This is the left side of the rover's body, one a year. It closes the tray, passes 70 N of vertical wheel load from the rocker's pivot, and carries the antenna.

Datum: middle of the bottom edge, y rearward, z up, depths inward from the outer face.

- Tray: y ±215, 92 high in front, 123 at the rear. M3 nuts at z 8.5: y ±36, ±108, ±180; at y −206.5: z 25, 75; at y 206.5: z 25, 105.
- Pivot housing at (0,31): spigot 23.2 through the wall, four M3 at ±16/±13 about it.
- Axle tube: 25 across, over the spigot's inner end and on to the differential, with the rocker's half shaft inside. The wheels stand 58 mm outside the wall; shaft and tube take the tilting moment.
- Cross tube: M4 at (150,110).
- Cable grommets for 8 mm holes: (±62,55), (0,62).
- Antenna: 6.35 thread, upright at (−102,122), 29 deep; its swivel takes up a sloping seat.
- Dust cover: M4 at (−153,109), 10 deep.

The wheels stand 58 mm outside the wall, so 70 N tilts the pivot with about 4 N m, which the half shaft and the axle tube take. That leaves the wall the vertical force in its own plane, where thin sheet is stiff: 70 N on the pivot's 23.4 mm hole presses 1 mm of metal with only 3 MPa. So the wall is 1 mm 5052-H32, cut by laser with one bend.

Antenna and cover both need a seat above the front of the body, and their two points lie on a slope of about 14°. I let the top edge rise along that line, from 91 mm at the front to 123 mm at y −90, and bend a deck 52 mm wide inward from it. The deck also stiffens the edge. It has a 6.5 mm hole for the antenna and a 4.5 mm hole for the cover's screw.

The pivot's spigot sits in a 23.4 mm hole, which carries the load directly; its four screws hold the flange against the sheet. The tray's ten screws have 3.4 mm holes, enough play for bent flanges.

The model, in FreeCAD:

```python
"""Left wall. x runs to the rear, y up, and z inward from the sheet's inner face; the outer face is at z = -1."""

import math
import FreeCAD as App
import Part
from FreeCAD import Vector

Z = Vector(0, 0, 1)


def four(x, y, about=(0, 0)):
    return [(about[0] + i * x, about[1] + j * y) for i in (-1, 1) for j in (-1, 1)]


CLEAR = {2: 2.4, 2.5: 2.9, 3: 3.4, 4: 4.5}
ROCKER_Z = 338
LEG_D = 25
LEG_WALL = 0.8
BODY_L = 430
FLOOR_Z = 307
FRONT_H = 92
REAR_H = 123
SIDE_T = 1
DECK_W = 52
DECK_END = -90
DECK_HOLE_IN = 10
DECK_LINE = ((-BODY_L / 2, FRONT_H - SIDE_T), (DECK_END, REAR_H))
SCREW_IN = 8.5
FLOOR_SCREWS_Y, FRONT_SCREWS_Z, REAR_SCREWS_Z = (-180, -108, -36, 36, 108, 180), (25, 75), (25, 105)
SIDE_SCREWS = ([(y, SCREW_IN) for y in FLOOR_SCREWS_Y] + [(SCREW_IN - BODY_L / 2, z) for z in FRONT_SCREWS_Z]
               + [(BODY_L / 2 - SCREW_IN, z) for z in REAR_SCREWS_Z])
AXIS_H = ROCKER_Z - FLOOR_Z
CROSS_AT = (150, 110)
GROMMET_HOLE = 8
SIDE_GROMMETS = {"front": (-62, 55), "rear": (62, 55), "middle": (0, 62)}
ANTENNA_BACK = 12
ANTENNA_IN = 29
ANTENNA_HOLE = 6.5
PIVOT_SPIGOT = LEG_D - 2 * LEG_WALL
PIVOT_HOLES = four(16, 13)


def holes(points, d):
    """Through holes along z."""
    return [Part.makeCylinder(d / 2, SIDE_T, Vector(x, y, -SIDE_T)) for x, y in points]


def flange(corner, back, up, length, height, t):
    """A flange bent square at an inside radius of t. corner: the middle of its outer edge; back: into the parent sheet."""
    along = back.cross(up)
    start = corner - along * (length / 2)

    def at(x, y):
        return start + back * x + up * y

    outer = 2 * t - 2 * t * math.sqrt(0.5)
    inner = 2 * t - t * math.sqrt(0.5)
    section = Part.Wire([
        Part.LineSegment(at(3 * t, 0), at(2 * t, 0)).toShape(),
        Part.Arc(at(2 * t, 0), at(outer, outer), at(0, 2 * t)).toShape(),
        Part.LineSegment(at(0, 2 * t), at(0, height)).toShape(),
        Part.LineSegment(at(0, height), at(t, height)).toShape(),
        Part.LineSegment(at(t, height), at(t, 2 * t)).toShape(),
        Part.Arc(at(t, 2 * t), at(inner, inner), at(2 * t, t)).toShape(),
        Part.LineSegment(at(2 * t, t), at(3 * t, t)).toShape(),
        Part.LineSegment(at(3 * t, t), at(3 * t, 0)).toShape(),
    ])
    return Part.Face(section).extrude(along * length)


def shifted(points, by):
    return [(x + by[0], y + by[1]) for x, y in points]


def wall_sheet():
    corners = [(-BODY_L / 2, 0), (BODY_L / 2, 0), (BODY_L / 2, REAR_H), DECK_LINE[1], DECK_LINE[0]]
    points = [Vector(x, y, -SIDE_T) for x, y in corners]
    sheet = Part.Face(Part.makePolygon(points + points[:1])).extrude(Z * SIDE_T)
    # the two bottom corners and the top rear one
    rounded = [e for e in sheet.Edges if abs(e.BoundBox.ZLength - SIDE_T) < 0.01
               and (e.CenterOfMass.x > 0 or e.CenterOfMass.y < 1)]
    return sheet.makeFillet(2, rounded)


def wall_holes():
    """The holes in a side wall, by diameter."""
    return {CLEAR[3]: SIDE_SCREWS + shifted(PIVOT_HOLES, (0, AXIS_H)), PIVOT_SPIGOT: [(0, AXIS_H)], CLEAR[4]: [CROSS_AT],
            GROMMET_HOLE: list(SIDE_GROMMETS.values())}


# the sloping front deck is bent inward
start, end = (Vector(x, y, 0) for x, y in DECK_LINE)
along = (end - start).normalize()
up = Z.cross(along)
deck_top = (start + end) * 0.5 + up * (2 * SIDE_T)
deck = flange(deck_top - Z * SIDE_T, -up, Z, (end - start).Length - 2, DECK_W, SIDE_T)
wall = wall_sheet().fuse(deck).removeSplitter()

cutters = [Part.makeCylinder(CLEAR[4] / 2, SIDE_T, deck_top + Z * (DECK_HOLE_IN - SIDE_T), -up)]  # for the outdoor cover
for d, points in wall_holes().items():
    cutters += holes(points, d)

# on top of the deck
antenna_seat = end - along * ANTENNA_BACK + up * (2 * SIDE_T) + Z * (ANTENNA_IN - SIDE_T)
cutters.append(Part.makeCylinder(ANTENNA_HOLE / 2, SIDE_T, antenna_seat, -up))

result = wall.cut(cutters)
Part.show(result)
```
